When a tracked crawler turns on the spot, its two sides are dragged in opposite directions, and this diagonal keeps the frame square. It lies flat against the undersides of two plastic rails and takes an M6 bolt in each, at (30, 10.5) and (160, 380) mm from the frame's centre; a mirrored diagonal is bolted at (30, -10.5), and the two may not touch. The pull along it reaches 890 N, it works in fresh water and at times in the sea, it may hang no more than 10 mm below the rails, and the yearly need is 40.

This is a tie between two holes 391.7 mm apart. A flat strap of 3 mm aluminium 5052-H32 does it, cut by laser and anodised.

The neighbour's hole is 21 mm away, so a width of 20 mm with round ends leaves 1 mm between the two when the bolts are centred. An M6 bolt has 0.3 mm of play to each side in the strap's hole and as much in the rail's, so two loose straps could close up by 4 × 0.3 = 1.2 mm and touch: the fitter holds them apart while tightening the bolts. At a 6.6 mm hole, 13.4 × 3 = 40 mm² remains, and 890 N gives 22 MPa, far below yield.

In compression the strap bows at about π² × 70,000 × 45 / 391.7² = 200 N. I accept that: the diagonal that is in tension is sized for the whole force. At 412 mm overall it is too long for our tumbler, so the router breaks its edges by 0.3 mm.

CAD program (CadQuery, mm):

```python
"""Brace, drawn along x from its hole at (30, 10.5) in the frame, which is the origin here; the face at z = 3 lies against the rails."""

import cadquery as cq

CLEAR = {2: 2.4, 3: 3.4, 4: 4.5, 5: 5.5, 6: 6.6, 8: 9, 10: 11}
RAIL_Y = 380
BRACE_W, BRACE_T, BRACE_ROOT, BRACE_X = 20, 3, (30, 10.5), 160  # diagonals take the shear of skid steering
BRACE_RUN = (cq.Vector(BRACE_X, RAIL_Y) - cq.Vector(*BRACE_ROOT)).Length

result = (
    cq.Workplane("XY")
    .center(BRACE_RUN / 2, 0)
    .slot2D(BRACE_RUN + BRACE_W, BRACE_W)
    .pushPoints([(-BRACE_RUN / 2, 0), (BRACE_RUN / 2, 0)])
    .circle(CLEAR[6] / 2)
    .extrude(BRACE_T)
)
```
